On each of a robot's eight tower syringe drives this part links the carriage to the plunger; it works upside down but is described upright; the carriage's flat face stands 9.5 mm from the plunger's axis, with M3 threads 4.5 and 13.5 mm above its lower edge, the datum for heights. The plunger's 8 mm button comes up from below into a steel cup, 12.6 across and 7 high, that stands on a ring magnet 13 × 9 × 1.5 mm whose underside is at height 21, and a key must reach an M2 screw in the cup's front at 24.3. The cup lifts off at 9 N in seven drives but is bonded in the eighth, where 70 N can act; 200 are needed yearly.

The load acts 9.5 mm off the carriage, so the part is an angle: a flat leg on the carriage and a cap over the plunger. The leg is 17 wide and 2.75 thick and clears the 8 mm button by 2.75 mm. At the countersinks, 70 N on an 8.1 mm lever gives about 45 MPa, which aluminium 6061-T6 carries easily. Plastic would creep there.

The cap is 9 mm thick. A 13 mm bore from above seats the magnet on a 1 mm floor and guides the cup with 0.2 mm all round, so the carriage finds a released cup again on its way back. The magnet only slides into this bore, and the plunger's push would lift it out with the cup, so it is glued in with retaining compound: 70 N on the 61 mm² of its rim is about 1.1 MPa, which the glue carries easily. A 9 mm hole through the floor lets the button in, and its mouth opens to 10.4 mm to lead it there.

A 2.4 mm hole in the front passes the key. Countersunk screws keep the leg's inner face clear. All of it is milled, with the mouth cut afterwards in a jig.

The model, in CadQuery:

```python
"""Button clamp."""

import cadquery as cq

CLEAR = {2: 2.4, 2.5: 2.9, 3: 3.4, 4: 4.5, 5: 5.5, 6: 6.6}
SUNK_HEAD = 2.24  # ISO 10642, in diameters
LEAD_IN = 0.3
SLIDE_FRONT = 9.5
SLIDE_SCREWS = (4.5, 13.5)
PUSHER_SLOT = 13.5
BUTTON_CLAMP_W, BUTTON_CLAMP_L, BUTTON_CLAMP_CAP, CAP_FRONT, LEG_FACE = 17, 29, 9, -8, PUSHER_SLOT / 2
BUTTON_MOUTH = 10.4
MAGNET_D = 13
MAGNET_BORE = 9
MAGNET_T = 1.5
MAGNET_FLOOR = 1
LINK_SCREW = 1.8
LINK_W = MAGNET_FLOOR + MAGNET_T
UP = "XY"
DOWN = "YX"
LEFT = "ZY"


def button_holes(body, cap, top, seat):
    """Two screws to the carriage, the bore for the magnet and the cup, the cone that finds the plunger's button, and a hole for the key to its grub screw."""
    return (
        body.copyWorkplane(cq.Workplane(LEFT, origin=(LEG_FACE, 0, 0)))
        .pushPoints([(w, 0) for w in SLIDE_SCREWS])
        .cskHole(CLEAR[3], SUNK_HEAD * 3, 90, depth=SLIDE_FRONT - LEG_FACE)
        .copyWorkplane(cq.Workplane(UP, origin=(0, 0, top)))
        .pushPoints([(0, 0)])
        .cskHole(seat, seat + 2 * LEAD_IN, 90, depth=top - cap - MAGNET_FLOOR)
        .copyWorkplane(cq.Workplane(DOWN, origin=(0, 0, cap)))
        .pushPoints([(0, 0)])
        .cskHole(MAGNET_BORE, BUTTON_MOUTH, 90, depth=MAGNET_FLOOR)
        .copyWorkplane(cq.Workplane(LEFT, origin=(CAP_FRONT, 0, 0)))
        .pushPoints([(cap + LINK_W + LINK_SCREW, 0)])
        .hole(CLEAR[2], depth=-CAP_FRONT - seat / 2 + 0.5)
    )


cap = BUTTON_CLAMP_L - BUTTON_CLAMP_CAP
leg = cq.Workplane("XY", origin=(LEG_FACE, 0, 0)).box(
    SLIDE_FRONT - LEG_FACE, BUTTON_CLAMP_W, cap, centered=(False, True, False)
)
head = cq.Workplane("XY", origin=(CAP_FRONT, 0, cap)).box(
    SLIDE_FRONT - CAP_FRONT, BUTTON_CLAMP_W, BUTTON_CLAMP_CAP, centered=(False, True, False)
)
clamp = button_holes(leg.union(head), cap, BUTTON_CLAMP_L, MAGNET_D)

result = clamp
```
